Where a sealing strip, 15 mm wide, turns back at the end of a linear axis, two rollers guide it round. They are 10 mm in diameter and 9.4 mm long, on 3 mm pins 16 mm long. Their axes lie 16.5 mm from the end block's inner face, 32.5 mm apart, one above the other. What is wanted is the piece that holds both rollers in the block's pocket, which is 17.5 mm wide and 23 mm deep. It goes in from below and is held by two M4 screws through the outer side wall, 7 mm from the inner face and 17 mm apart, centred between the rollers. The strip pulls with only 16 N, but must run clear of this piece. Dirt falls through. The yearly need is 4,000.

With 16 N in the strip, strength hardly matters; cost for 4,000 a year does. A channel section is extruded in 6061-T6, sawn to 38.9 mm and drilled, with no milling at all.

The channel is 17 mm wide, which leaves 0.5 in the pocket. Its 10 mm gap gives the rollers 0.6 mm of end play between legs 3.5 mm thick. Both legs are drilled and reamed in line at 2.98 mm, so the pins are held by their press fit.

The strip is wider than the rollers and passes over the legs. They end 3.2 mm beyond each pin's centre, so the rollers stand 1.8 mm proud where the strip runs straight. Where it bends round a roller, the legs' square corners lie 4.53 mm from the pin's centre, which leaves 0.47 mm. The strip does not touch the carrier, but saw burrs on those corners must come off.

The web is 8 mm thick, with the two M4 threads running across through its middle. Screws from the side pull the carrier against the pocket's outer wall.

The part in CadQuery (millimetres):

```python
"""Roller carrier. A fork for two rollers, screwed to the pocket's outer wall by its +x face."""

import cadquery as cq

PIN_TIGHT = 0.02  # holes that hold an m6 pin are reamed this much under size
DIE_R = 0.4
SIDE_SCREW_Y = 7
SIDE_SCREW_PITCH = 17
ROLLER_Y = 16.5
ROLLER_SPAN = 32.5
CARRIER_W, CARRIER_FRONT, CARRIER_WEB, CARRIER_GAP, CARRIER_EDGE = 17, 3, 8, 10, 3.2
HARDENED_DOWEL_PIN_D = 3  # diameter, m6
SIDES = (-1, 1)
CARRIER_L = ROLLER_SPAN + 2 * CARRIER_EDGE


def carrier_section():
    """A channel: the web toward the end block's inner face, and two legs that end inside the rollers."""
    front = -CARRIER_FRONT
    web = -CARRIER_FRONT - CARRIER_WEB
    end = -ROLLER_Y - CARRIER_EDGE
    return (
        cq.Workplane("XY")
        .moveTo(-CARRIER_W / 2, front)
        .lineTo(CARRIER_W / 2, front)
        .lineTo(CARRIER_W / 2, end)
        .lineTo(CARRIER_GAP / 2, end)
        .lineTo(CARRIER_GAP / 2, web)
        .lineTo(-CARRIER_GAP / 2, web)
        .lineTo(-CARRIER_GAP / 2, end)
        .lineTo(-CARRIER_W / 2, end)
        .close()
    )


carrier = (
    carrier_section()
    .extrude(CARRIER_L / 2, both=True)
    .edges("|Z")
    .fillet(DIE_R)
    .faces(">X")
    .workplane(origin=(0, 0, 0))
    .pushPoints([(-ROLLER_Y, t * ROLLER_SPAN / 2) for t in SIDES])
    .hole(HARDENED_DOWEL_PIN_D - PIN_TIGHT)
    .faces(">X")
    .workplane(origin=(0, 0, 0))
    .pushPoints([(-SIDE_SCREW_Y, t * SIDE_SCREW_PITCH / 2) for t in SIDES])
    .hole(4)
)

result = carrier
```
